Electronics on two aluminium trays of a crop-spraying helicopter need a cover against spray and rain. Each tray is 76 × 146 mm, with 3.4 mm holes at 32 mm to each side of its middle and 69 mm toward each end. One carries a 68 × 112 mm circuit board in its middle, the other a flight controller and a 2.4 GHz receiver. Up to nine leads of 4 mm leave in a row at one end, 40 mm above the first tray and about 8 mm above the second, through a strip of 4 mm foam. Dealers must be able to lift the cover off without unplugging anything; 300 covers a year.

The receiver must hear through the cover, which rules out metal. I print a box in PA12, open below and at one end: it passes radio, and 300 a year are too few for a mould.

The box is as wide as the tray, 76 mm, by 130 mm long and 50 mm high. Walls of 1.5 mm leave 73 mm inside, so the board has 2.5 mm at each side, and 48.5 mm of height clears the leads at 40 mm.

At the open end two ribs form a 4 mm groove. The foam slides in from below, round the leads, and 4 mm lips hold its edges. The underside is open, so the box lifts off over leads that stay plugged in.

Four corner ears, 3 mm thick, reach past the ends to the tray's holes, which keeps screws out of the dry space. The same hood fits both trays. Its top edges are rounded by 1.5 mm.

CAD program (CadQuery, mm):

```python
"""Hood."""

import cadquery as cq

CLEAR = {3: 3.4, 4: 4.5, 5: 5.5, 6: 6.6}
TRAY_W = 76
TRAY_L = 146
HOOD_SIZE, HOOD_WALL, HOOD_LIP, HOOD_EAR_T, HOOD_SCREWS = (76, 130, 50), 1.5, 4, 3, (64, 138)
SEAL_T = 4


def block(xs, ys, zs):
    return cq.Workplane("XY").box(xs[1] - xs[0], ys[1] - ys[0], zs[1] - zs[0], centered=False).translate((xs[0], ys[0], zs[0]))


HOOD_ROOM = (HOOD_SIZE[0] / 2 - HOOD_WALL, HOOD_SIZE[1] / 2 - HOOD_WALL, HOOD_SIZE[2] - HOOD_WALL)  # to each side, to each end, and up

(x, y, z), half = HOOD_ROOM, HOOD_SIZE[1] / 2
hood = (
    block((-TRAY_W / 2, TRAY_W / 2), (-half, half), (0, HOOD_SIZE[2]))
    .edges("|Z or >Z")
    .fillet(HOOD_WALL)
    .cut(block((-x, x), (-y, y - SEAL_T - HOOD_WALL), (0, z)))
    .cut(block((-x, x), (y - SEAL_T, y), (0, z)))
    .cut(block((HOOD_LIP - x, x - HOOD_LIP), (0, half), (0, z - HOOD_LIP)))
)

ear_x = (HOOD_SCREWS[0] / 2 - 5, TRAY_W / 2)
ear_y = (y, TRAY_L / 2)
ears = (
    cq.Workplane("XY")
    .rarray(sum(ear_x), sum(ear_y), 2, 2)
    .rect(ear_x[1] - ear_x[0], ear_y[1] - ear_y[0])
    .extrude(HOOD_EAR_T)
    .edges("|Z")
    .fillet(1.5)
)
holes = (
    cq.Workplane("XY")
    .rarray(HOOD_SCREWS[0], HOOD_SCREWS[1], 2, 2)
    .circle(CLEAR[3] / 2)
    .extrude(HOOD_EAR_T)
)

result = hood.union(ears).cut(holes)
```
